This shell closes the indoor unit of a window robot; 20,000 a year. From the unit's centre, x runs along the axle, y along travel, z up from the glass. It joins a base at z 29, or at 19.5 beside the wheels (within y ±32), with screws at (±36, ±82) and (±71.5, ±32), whose bosses all meet the base at z 29, and clears 44 x 35 mm wheels at x ±80.5, z 22, and their 32 mm motor cups. Bumpers reach y ±98.5 and z 30.6, and move in 2.5. A central 27 mm knob spans z 38 to 49; its 12.6 mm hub passes through to an 18 mm washer, top at z 33.2. A U-shaped handle, 133 wide, reaching y 89, turns on 3 mm pins at y 48, z 44.1, and pulls up to 115 N. The battery needs room to z 46. At x 57.5 sit a rocker (cut-out 13.5 x 8.5) and a socket (9.3 x 8.3, with catches 2.75 below its rim). Keys, lamps and an infrared receiver lie within x ±37, y -72 to -30.

An indoor shell with this many openings suits moulded ABS. Walls are 2 mm, so with the top at 48 the ceiling lies at the battery's 46. Nearly everything opens up or down. The handle's pins lie in notches open toward the glass, so a pull presses them into the closed end; only the notch for the handle's catch needs a slide.

The knob sits in a dish that falls to 35 with sides leaning 24 degrees, which gives fingers room while the knob stands only 1 mm proud. A collar under it closes over the washer with 0.4 mm to spare.

The lip above the bumpers ends at y 95.3. A bumper pushed fully in still stands 0.7 mm beyond it, so a frame does not reach the cover. A solid lip would be 3.5 thick against the walls' 2, so it would show sink marks and cool slowly. Behind a rim 2 wide, its underside therefore rises from 31 to 32.5, which leaves it 2 thick. The cheeks run down beside the wheels to 19.5, with round notches for the motor cups. A recess 0.4 deep takes the keypad film.

A floor 2 thick under the socket's rim would leave the socket 0.75 loose on its catches. Round the cut-out it is therefore 2.7 thick, with its underside at 42.5, which leaves 0.05 of play.

The part in build123d (millimetres):

```python
"""Cover."""

import functools
import math
from build123d import *

WALL = 2
DRAFT = 0.6
BOSS_D = 6.4
PILOT_D = 2.3
SHUT_OFF = 3  # lean of the faces on which a mould's halves shut
HALF, KNEE_Y, SLANT = 98.5, 44, 9.5  # plan of the bumpers; all other outlines are set in from it
SEAM_Z = 19.5
RIM_Z = 29
TOP_Z = 48
BASE_INSET, BASE_R = 16.5, 8
LIP_INSET, LIP_R, LIP_Z, LEDGE_Z = 3.2, 16, 31, 34.5
SIDE_INSET, SIDE_R, SHOULDER_Z = 9.5, 13, 42.5
TOP_INSET, TOP_R = 17.5, 9
CHEEK_X, CHEEK_Y = 95.5, 31.5
POCKET_X, POCKET_Y = 61.5, 24
DISH_X, DISH_Y, DISH_R, DISH_Z, DISH_SLOPE = 32.5, 26, 15, 35, 24
PANEL_X, PANEL_Y0, PANEL_Y1, PANEL_R, PANEL_DEEP = 37, -72, -30, 9, 0.4
EYE_AT, EYE_D = (-27.5, -46), 10  # infrared window
LAMPS, LAMP_D = [(-19, -52.5), (-7.8, -38), (7.8, -38), (19, -52.5)], 3
KEYS = [(-7.8, -52.5), (7.8, -52.5)]
KEY_WINDOW_D = 14  # lets the overlay flex over a key
BAY_X, BAY_W, BAY_Y0, BAY_STEP_Y, BAY_Y1 = 57.5, 19, -71, -48.5, -32  # recess for rocker and socket
ROCKER_AT, SOCKET_AT = (BAY_X, -58.5, 42), (BAY_X, -41, 45.2)
END_SCREW = (36, 82)
SIDE_SCREW = (71.5, 32)
HANDLE_IN = 53.5
HANDLE_OUT = 66.5
HANDLE_Y = 48
HANDLE_BAR_Y = 80.5
HANDLE_T, HANDLE_GAP, HANDLE_DEEP, PIVOT_DOWN = 7.6, 0.5, 8, 3.9
DOWEL_D = 3
PIVOT_BLOCK_L = 22
TAB_W = 4
NUB_BITE = 0.3
NUB_Z = -2.8
TAB_X = -31
EDGE_BLEND = 1
WHEEL_D = 44
AXLE_Z = WHEEL_D / 2
CUP_D = 32
MAGNET_H = 10
MAGNET_Z = 4.6
LIFT = 13
PLATE_Z = MAGNET_Z + MAGNET_H
PLATE_T = 3
PLATE_TOP = PLATE_Z + PLATE_T
NUT_TOP = PLATE_TOP + 1
THREAD_END_Z = NUT_TOP + LIFT
STOP_D = 18
STOP_T = 1.6
STOP_TOP = THREAD_END_Z + STOP_T
KNOB_Z = 38
KNOB_HUB_D = 12.6
ROCKER_CUT = (13.5, 8.5)
SOCKET_CUT = (9.3, 8.3)
SOCKET_FLOOR = 2.7  # the socket's catches lie 2.75 below its rim
LOW = (Align.CENTER, Align.CENTER, Align.MIN)
CUT = Mode.SUBTRACT


def lean(height, angle=DRAFT):
    return abs(height) * math.tan(math.radians(angle))


def quad(x, y):
    return [(x, y), (-x, y), (-x, -y), (x, -y)]


def rect(x0, x1, y0, y1, r=0):
    with BuildSketch() as sketch:
        with Locations(((x0 + x1) / 2, (y0 + y1) / 2)):
            RectangleRounded(abs(x1 - x0), abs(y1 - y0), r) if r else Rectangle(abs(x1 - x0), abs(y1 - y0))
    return sketch.faces()


def centred(x, y, length, width, r=0):
    return rect(x - length / 2, x + length / 2, y - width / 2, y + width / 2, r)


def left_right(faces):
    return [*faces, *[face.mirror(Plane.YZ) for face in faces]]


def both_ends(faces):
    return [*faces, *[face.rotate(Axis.Z, 180) for face in faces]]


def pad(faces, z0, z1, draft=DRAFT, mode=Mode.ADD):
    """Extrudes outlines from z0 to z1; they narrow on the way by the draft."""
    facing = [face if face.normal_at().Z > 0 else -face for face in faces]
    prisms = [extrude(face, abs(z1 - z0), taper=draft, mode=Mode.PRIVATE) for face in facing]
    prisms = [Pos(0, 0, z0) * (prism if z1 > z0 else prism.mirror(Plane.XY)) for prism in prisms]
    return prisms[0] if mode == Mode.PRIVATE else add(prisms, mode=mode)


def pins(points, d, z0, z1, draft=DRAFT, mode=Mode.ADD):
    """Round bosses or holes, d across at z0, that narrow toward z1 by the draft."""
    radii = [d / 2, d / 2 - lean(z1 - z0, draft)][:: 1 if z1 > z0 else -1]
    with Locations(*[(x, y, min(z0, z1)) for x, y in points]):
        if draft:
            return Cone(*radii, abs(z1 - z0), align=LOW, mode=mode)
        return Cylinder(d / 2, abs(z1 - z0), align=LOW, mode=mode)


def holes(points, d, z0, z1, draft=0):
    return pins(points, d, z0, z1, draft, CUT)


def turned(*profile, at=((0, 0),), mode=Mode.ADD):
    """Revolves a profile of (radius, z) about Z, at each of the given places."""
    with BuildPart() as ring:
        with BuildSketch(Plane.XZ):
            Polygon(*profile, align=None)
        revolve(axis=Axis.Z)
    with Locations(*at):
        return add(ring.part, mode=mode)


def stacked(*levels, mode=Mode.ADD):
    """A ruled loft through (outline, z) levels."""
    return loft([Pos(0, 0, z) * faces[0] for faces, z in levels], ruled=True, mode=mode)


def tapered_plan(side, knee, slant, end, inset, r):
    """Parallel sides that turn in by the slant beyond the knee, and square ends."""
    knee -= lean(inset, slant / 2)
    corner = (side - inset - lean(end - inset - knee, slant), end - inset)
    right = [(corner[0], -corner[1]), (side - inset, -knee), (side - inset, knee), corner]
    with BuildSketch() as sketch:
        Polygon(*right, *[(-x, -y) for x, y in right], align=None)
        if r:
            fillet([v for v in sketch.vertices() if abs(v.Y) > knee + 1], r)
    return sketch.faces()


def plan(inset, r):
    return tapered_plan(HALF, KNEE_Y, SLANT, HALF, inset, r)


def handle_slot(grow):
    """The U that the folded handle lies in, grown all round."""
    gap = HANDLE_GAP + grow
    with BuildSketch() as sketch:
        add(rect(-HANDLE_OUT - gap, HANDLE_OUT + gap, HANDLE_Y - HANDLE_T / 2 - 0.2 - grow, HALF + 5))
        add(rect(gap - HANDLE_IN, HANDLE_IN - gap, 0, HANDLE_BAR_Y - gap, 4.5 - grow), mode=CUT)
    return sketch.faces()


def handle_keep(top):
    """Takes the slot's walls and the pivot blocks out of a cover's room."""
    pad(handle_slot(WALL), top, top - HANDLE_DEEP - WALL, mode=CUT)
    middle = (HANDLE_IN + HANDLE_OUT) / 2
    pad(left_right(centred(middle, HANDLE_Y, PIVOT_BLOCK_L, 7.5)), top, top - HANDLE_DEEP - WALL + 0.5, mode=CUT)


def pin_saddles(top):
    """Notches, open toward the glass, in which the handle's pins turn."""
    reach = (PIVOT_BLOCK_L - HANDLE_OUT + HANDLE_IN) / 2 + 0.5
    with BuildPart() as saddles:
        for x0, x1 in ((HANDLE_IN - reach, HANDLE_IN - 0.1), (HANDLE_OUT + 0.1, HANDLE_OUT + reach)):
            with BuildSketch(Plane.YZ.offset(x0)):
                with Locations((HANDLE_Y, top - PIVOT_DOWN)):
                    Circle(DOWEL_D / 2 + 0.1)
                    Polygon((-1.6, 0), (-1.75, -7), (1.75, -7), (1.6, 0), align=None)
            extrude(amount=x1 - x0)
        mirror(about=Plane.YZ)
    return saddles.part


def nub_notch(top, reach=1):
    """The notch in the slot's wall that the handle's nub snaps into; it runs out to the back by reach."""
    deep = NUB_BITE + 0.2
    with BuildPart() as notch:
        with Locations((TAB_X, HANDLE_BAR_Y - HANDLE_GAP - deep, top - PIVOT_DOWN + NUB_Z)):
            Box(TAB_W + 1.2, deep + reach, 2 * deep, align=(Align.CENTER, Align.MIN, Align.CENTER))
    return notch.part


def nub_seat(top):
    """The notch, and a lead-in above it."""
    wall = HANDLE_BAR_Y - HANDLE_GAP
    with BuildPart() as lead_in:
        with BuildSketch(Plane.YZ.offset(TAB_X)):
            Polygon((wall + 0.2, top - PIVOT_DOWN - 1), (wall + 0.2, top), (wall - 0.7, top), align=None)
        extrude(amount=TAB_W / 2 + 0.6, both=True)
    add([lead_in.part, nub_notch(top)], mode=CUT)


def wheel_pockets(grow):
    return both_ends(rect(POCKET_X - grow, HALF + 20, -POCKET_Y - grow, POCKET_Y + grow, 2.5 + grow))


def axle_notches(toward):
    """Where the motor brackets pass the pocket walls; open upward (1) or downward (-1)."""
    r = CUP_D / 2 + 0.15
    with BuildPart() as notches:
        with BuildSketch(Plane.YZ.offset(POCKET_X - WALL - 0.6)):
            with Locations((0, AXLE_Z)):
                Circle(r)
                Polygon((-r, 0), (r, 0), (r + 0.1, 3 * toward), (-r - 0.1, 3 * toward), align=None)
        extrude(amount=WALL + 3)
        closed = AXLE_Z - toward * r
        pad(centred(0, 0, 2 * POCKET_X + 0.1 + 2 * lean(r + 3, SHUT_OFF), 2 * CUP_D), AXLE_Z + 3 * toward, closed - 0.1 * toward, SHUT_OFF, Mode.INTERSECT)
        mirror(about=Plane.YZ)
    return notches.part


def dish(grow):
    """The knob's dish; with grow, the back of its wall."""
    wider = grow / math.cos(math.radians(DISH_SLOPE))
    with BuildPart() as bowl:
        pad(centred(0, 0, 2 * (DISH_X + wider), 2 * (DISH_Y + wider), DISH_R + wider), TOP_Z, DISH_Z - grow, DISH_SLOPE)
        fillet(bowl.faces().sort_by(Axis.Z)[0].edges(), 5 + grow)
    return bowl.part


def switch_bay(grow, mode):
    x0, x1 = BAY_X - BAY_W / 2 - grow, BAY_X + BAY_W / 2 + grow
    pad(rect(x0, x1, BAY_Y0 - grow, BAY_Y1 + grow, 3 + grow), TOP_Z, SOCKET_AT[2] - grow, 10, mode)
    step = lean(TOP_Z - SOCKET_AT[2] + grow, 10)
    pad(rect(x0 + step, x1 - step, BAY_Y0 - grow + step, BAY_STEP_Y + grow, 3 + grow - step), SOCKET_AT[2] - grow, ROCKER_AT[2] - grow, 10, mode)


def cover_room():
    ceiling, skirt = TOP_Z - WALL, BASE_INSET + WALL
    with BuildPart() as room:
        stacked((plan(SIDE_INSET + WALL, SIDE_R - WALL), LIP_Z), (plan(SIDE_INSET + WALL + 0.2, SIDE_R - WALL), SHOULDER_Z - 1.1), (plan(BASE_INSET - 1, SIDE_R - 4), SHOULDER_Z + 1.5))
        pad(plan(BASE_INSET - 0.3, BASE_R), ceiling, LIP_Z - 1, mode=CUT)
        pad(rect(-HALF, HALF, -CHEEK_Y - 0.2, CHEEK_Y + 0.2), ceiling, LIP_Z - 1, mode=CUT)
        pad(plan(skirt, BASE_R - WALL), SEAM_Z, ceiling)
        pad(centred(0, 0, 2 * (CHEEK_X - WALL), 2 * (CHEEK_Y - WALL)), SEAM_Z, LEDGE_Z + 2)
        for x, z in ((HALF - SIDE_INSET + 1.5, SHOULDER_Z - 3.2), (HALF - SIDE_INSET - 2, SHOULDER_Z - 0.5)):
            pad(centred(0, 0, 2 * x, 2 * (CHEEK_Y - WALL - lean(LEDGE_Z + 2 - SEAM_Z))), LEDGE_Z + 2, z)
        pad(wheel_pockets(WALL + lean(TOP_Z - SEAM_Z)), TOP_Z, SEAM_Z, mode=CUT)
        add(dish(WALL), mode=CUT)
        handle_keep(TOP_Z)
        switch_bay(WALL, CUT)
        pad(centred(*SOCKET_AT[:2], SOCKET_CUT[0] + 5, SOCKET_CUT[1] + 5), SOCKET_AT[2], SOCKET_AT[2] - SOCKET_FLOOR, mode=CUT)  # thicker floor for the socket's catches
        pad(left_right(centred(END_SCREW[0], -END_SCREW[1], BOSS_D + 0.6, BOSS_D + 0.6)), ceiling, SHOULDER_Z + 1, mode=CUT)
    return room.part


@functools.cache
def make_cover():
    slope = (TOP_Z - SHOULDER_Z) / (TOP_INSET - SIDE_INSET)
    crest = HALF - TOP_INSET

    def chamfer_z(x):
        return TOP_Z - (x - crest) * slope

    with BuildPart() as cover:
        stacked((plan(LIP_INSET, LIP_R), LIP_Z), (plan(LIP_INSET + 0.1, LIP_R - 0.1), LEDGE_Z))
        fillet(cover.faces().sort_by(Axis.Z)[-1].edges(), 2.4)
        pad(plan(LIP_INSET + WALL, LIP_R - WALL), LIP_Z, LEDGE_Z - WALL, mode=CUT)  # cores the lip to the walls' thickness
        stacked((plan(SIDE_INSET - 0.3, SIDE_R), LEDGE_Z), (plan(SIDE_INSET, SIDE_R), SHOULDER_Z), (plan(TOP_INSET, TOP_R), TOP_Z))
        for z, r in ((TOP_Z, 4), (SHOULDER_Z, 2.5)):
            fillet(cover.edges().filter_by_position(Axis.Z, z - 0.01, z + 0.01), r)
        with BuildSketch(Plane.XZ) as cheeks:  # the cheeks carry the chamfer on, out to the wheels
            right = [(CHEEK_X + 0.1, SEAM_Z), (CHEEK_X - 0.2, chamfer_z(CHEEK_X - 0.2)), (crest + 3, chamfer_z(crest + 3))]
            Polygon(*right, *[(-x, z) for x, z in right[::-1]], align=None)
            fillet(cheeks.vertices().group_by(Axis.Y)[1], 4)
        sides = extrude(amount=CHEEK_Y + 1, both=True, mode=Mode.PRIVATE)
        add(sides & pad(centred(0, 0, 2 * HALF, 2 * CHEEK_Y + 0.4), LIP_Z, TOP_Z + 1, mode=Mode.PRIVATE))
        add(sides & pad(centred(0, 0, 2 * HALF, 2 * CHEEK_Y + 0.4), LIP_Z, SEAM_Z - 1, mode=Mode.PRIVATE))
        pad(plan(BASE_INSET - 0.05, BASE_R), LEDGE_Z - WALL, RIM_Z)
        add(dish(0), mode=CUT)
        fillet([e for e in cover.edges().filter_by_position(Axis.Z, TOP_Z - 0.01, TOP_Z + 0.01) if e.center().X ** 2 + e.center().Y ** 2 < 45 ** 2], 4)
        pad(wheel_pockets(lean(TOP_Z - SEAM_Z)), TOP_Z, SEAM_Z, mode=CUT)
        fillet([e for e in cover.edges().filter_by_position(Axis.Z, TOP_Z - 0.01, TOP_Z + 0.01) if abs(e.center().Y) < 1 and abs(abs(e.center().X) - POCKET_X) < 1], EDGE_BLEND)
        add(cover_room(), mode=CUT)
        pad(handle_slot(0), TOP_Z, TOP_Z - HANDLE_DEEP, mode=CUT)
        add(pin_saddles(TOP_Z), mode=CUT)
        nub_seat(TOP_Z)
        add(axle_notches(-1), mode=CUT)
        switch_bay(0, CUT)
        fillet([e for e in cover.edges() if abs(e.center().Z - TOP_Z) < 0.01 and math.dist((e.center().X, e.center().Y), (BAY_X, BAY_Y0)) < 1], EDGE_BLEND)
        pad(centred(*ROCKER_AT[:2], *ROCKER_CUT[::-1]), ROCKER_AT[2], ROCKER_AT[2] - WALL, 0, CUT)
        pad(centred(*SOCKET_AT[:2], *SOCKET_CUT), SOCKET_AT[2], ROCKER_AT[2] - WALL, 0, CUT)
        pad(rect(-PANEL_X, PANEL_X, PANEL_Y0, PANEL_Y1, PANEL_R), TOP_Z, TOP_Z - PANEL_DEEP, 0, CUT)
        for points, d in (([EYE_AT], EYE_D + 0.2), (LAMPS, LAMP_D), (KEYS, KEY_WINDOW_D)):
            holes(points, d, TOP_Z - WALL, TOP_Z)
        journal = STOP_TOP + 0.4
        turned((0, DISH_Z), (11.6, DISH_Z), (11.5, KNOB_Z - 0.5), (9.9, KNOB_Z - 0.5), (9.8, journal + WALL), (0, journal + WALL))  # collar under the knob
        holes([(0, 0)], STOP_D + 1, DISH_Z - WALL, journal)  # the stop washer is shut in under it
        holes([(0, 0)], KNOB_HUB_D + 0.3, journal, journal + WALL)
        (front_right, front_left), rear = quad(*END_SCREW)[2:], quad(*END_SCREW)[:2]
        for points, top, floor in ((quad(*SIDE_SCREW), TOP_Z - WALL, 0), ([front_right, front_left], chamfer_z(END_SCREW[1] + BOSS_D / 2) - 0.5, 0), (rear, TOP_Z - HANDLE_DEEP - WALL, 0.4)):
            pins(points, BOSS_D + 2 * lean(top - RIM_Z), top, RIM_Z)
            holes(points, PILOT_D + 0.1, RIM_Z, top + floor, DRAFT)
    return cover.part


result = make_cover()
```
